Please design the platform that carries the electronics inside a glass sphere. The sphere's inside radius is 78.5 mm and may come out 1% small. Datum: the sphere's axis, with z = 0 at the platform's underside, 30 mm below the sphere's centre.

- On the axis, a sensor column 28 mm across passes through. Its flange is screwed on from below, M3 at x and y = ±14.1 mm.
- Posts below, 6 mm hexagons with end faces 5.9 mm across, at x and y = ±26.2 mm, take M3 x 16 screws from above, 6 mm deep.
- Posts above, at x = ±64.7, y = ±17.3 mm, take the same screws from below.
- A clip on top: M3 at x = ±36, y = -46 mm.
- A 9.4 mm cable bundle on top, at radius 62 mm, is tied at bearings 70 and 110°.
- A plug, 14 x 4.5 mm, at (0, 48) below must be reached from above.
- The heading, +y, must be readable at the rim.

Loads: 100 N sideways; in a drop, about 600 N at each lower post. No metal or magnetic matter. 40 a year.

Acetal doesn't conduct, takes threads and mills cleanly. All cuts are made in one set-up from plate, underside up.

The M3 x 16 screws must reach 6 mm into the posts, so the plate is 10 mm thick. It is 145 mm across. A square lower edge would all but touch the glass, with 0.04 mm left. A 2.5 mm chamfer there gives almost 1 mm, and glass that is 1% small takes 0.8 of it.

The column's hole is 28.2 mm. Holes for the column's flange and the clip are tapped; those for the posts are 3.4 mm clear. In a drop, 600 N on the 18 mm² where a post's end meets the platform is 33 MPa, about half of what acetal bears.

Two 4 mm holes beside the bundle at each bearing take a cable tie. A hatch of 26 x 14 mm gives access to the plug. Half a 3.4 mm hole, cut into the rim at +y, is the heading mark.

The model, in CadQuery:

```python
"""Deck."""

import math
import cadquery as cq

REAR = 90
LEFT = 180
RIGHT = 0
M3 = 3
M3_CLEAR = 3.4
POST_CIRCLE_R = 37
DECK_D = 145
DECK = 10
DECK_CHAMFER, DECK_LEAD_IN = 2.5, 1  # the rim clears glass that is pressed 1% small
RIM_POST_R, RIM_POST_SPREAD = 67, 15
COLUMN_PLAY = 0.1
HOUSING_D = 28
HOUSING_SCREW_R = 20
HATCH_LENGTH, HATCH_WIDTH, HATCH_FILLET = 26, 14, 4
SACHET_Y = -46
CLIP_SCREW_SPAN = 72
TIE_WIDTH = 2.5
TIE_HOLE_D = 4
TIE_BEARS = math.sqrt(TIE_HOLE_D**2 - TIE_WIDTH**2) / 2  # from a hole's middle to a strap that is drawn against its wall
LOGGER_HEADER = (6, 0, 48, 0)
BUNDLE_D, BUNDLE_R, TIE_BEARINGS = 9.4, 62, (70, 110)  # the bundle is tied down at these bearings, which count from +x


def polar(radius, bearing):
    return radius * math.cos(math.radians(bearing)), radius * math.sin(math.radians(bearing))


def either_side(spread, *bearings):
    return [bearing + way * spread for bearing in bearings for way in (-1, 1)]


POST_SPOTS = [polar(POST_CIRCLE_R, b) for b in either_side(45, RIGHT, LEFT)]
HOUSING_SPOTS = [polar(HOUSING_SCREW_R, b) for b in either_side(45, RIGHT, LEFT)]
RIM_SPOTS = [polar(RIM_POST_R, b) for b in either_side(RIM_POST_SPREAD, RIGHT, LEFT)]
CLIP_SPOTS = [(way * CLIP_SCREW_SPAN / 2, SACHET_Y) for way in (-1, 1)]
TIE_SPOTS = [polar(BUNDLE_R + way * (BUNDLE_D / 2 + TIE_BEARS), b) for b in TIE_BEARINGS for way in (-1, 1)]
INDEX_SPOT = polar(DECK_D / 2, REAR)  # a notch in the deck's rim marks the sensors' heading


def header_place(header):
    _, x, y, turn = header
    return cq.Location((x, y, 0), (0, 0, 1), turn)


# hatch over the logger's header
hatch = (
    cq.Workplane(cq.Plane(header_place(LOGGER_HEADER)))
    .rect(HATCH_LENGTH, HATCH_WIDTH)
    .extrude(DECK)
    .edges("|Z")
    .fillet(HATCH_FILLET)
)

deck = (
    cq.Workplane("XY")
    .circle(DECK_D / 2)
    .circle(HOUSING_D / 2 + COLUMN_PLAY)
    .extrude(DECK)
    .faces("<Z")
    .edges(cq.selectors.RadiusNthSelector(-1))
    .chamfer(DECK_CHAMFER)
    .faces("<Z")
    .edges(cq.selectors.RadiusNthSelector(0))
    .chamfer(DECK_LEAD_IN)
    .faces(">Z")
    .workplane(origin=(0, 0, 0))
    .pushPoints(HOUSING_SPOTS + CLIP_SPOTS)
    .hole(M3)
    .pushPoints(POST_SPOTS + RIM_SPOTS + [INDEX_SPOT])
    .hole(M3_CLEAR)
    .pushPoints(TIE_SPOTS)
    .hole(TIE_HOLE_D)
    .cut(hatch)
)

result = deck
```
